- Holds a crusher's hinge pin endways in its frame, one at each end of the pin.
- Two pin sizes, 80 and 60 mm. Each pin's end is flush with the frame's flat outer face and has an M12 thread, 25 deep, in its middle.
- The frame has a tapped M10 hole, 20 deep, 76 mm from each pin's centre.
- The next pin, with a keeper of its own, is 124 mm away at the nearest.
- The jaws lean on the frame through shims, so the pin feels only friction: it is dragged along and round as the jaws work.
- Concrete rubble strikes the outside.
- 1,200 a year.

The 76 mm to the frame's thread is the same for both pins, so one keeper can serve both. Its round end has 48 mm radius: it laps the frame by 8 mm round the 80 mm pin and by 18 round the 60. Two neighbours 124 mm apart still clear each other by 28 mm.

The M12 clamps it to the pin, which is then trapped between two keepers. The M10 in the tail keeps the plate from turning with the pin. The pin can still creep round under the still plate, for only friction holds it, far more in the frame's ungreased holes than under the M12. Creeping would unscrew the M12 at one end, so both bolts are set with thread locker. Straight flanks run from the round end to a 15 mm radius at the tail, with no corner for rubble to catch.

S355 plate, 8 mm thick, is laser-cut flat with holes of 13.5 and 11 mm. That leaves 17 mm of thread for bolts 25 long.

The model, in CadQuery:

```python
"""Pin keeper."""

import math
import cadquery as cq

CLEAR = {3: 3.4, 4: 4.5, 5: 5.5, 6: 6.6, 8: 9, 10: 11, 12: 13.5, 16: 17.5}
PIN_BOLT = 12
CAP_T = 8
KEEPER, KEEPER_TAIL = [((0, 0), 48), ((76, 0), 15)], (76, 0)


def outline(nodes):
    """A closed wire round two eyes on the X axis, with straight tangents between them."""
    ((xa, _), ra), ((xb, _), rb) = nodes
    angle = math.acos((ra - rb) / (xb - xa))
    c, s = math.cos(angle), math.sin(angle)
    return (
        cq.Workplane("XY")
        .moveTo(xa + ra * c, -ra * s)
        .lineTo(xb + rb * c, -rb * s)
        .threePointArc((xb + rb, 0), (xb + rb * c, rb * s))
        .lineTo(xa + ra * c, ra * s)
        .threePointArc((xa - ra, 0), (xa + ra * c, -ra * s))
        .close()
    )


keeper = (
    outline(KEEPER)
    .extrude(CAP_T)
    .faces(">Z")
    .workplane(origin=(0, 0, 0))
    .pushPoints([(0, 0)])
    .hole(CLEAR[PIN_BOLT])
    .pushPoints([KEEPER_TAIL])
    .hole(CLEAR[10])
)

result = keeper
```
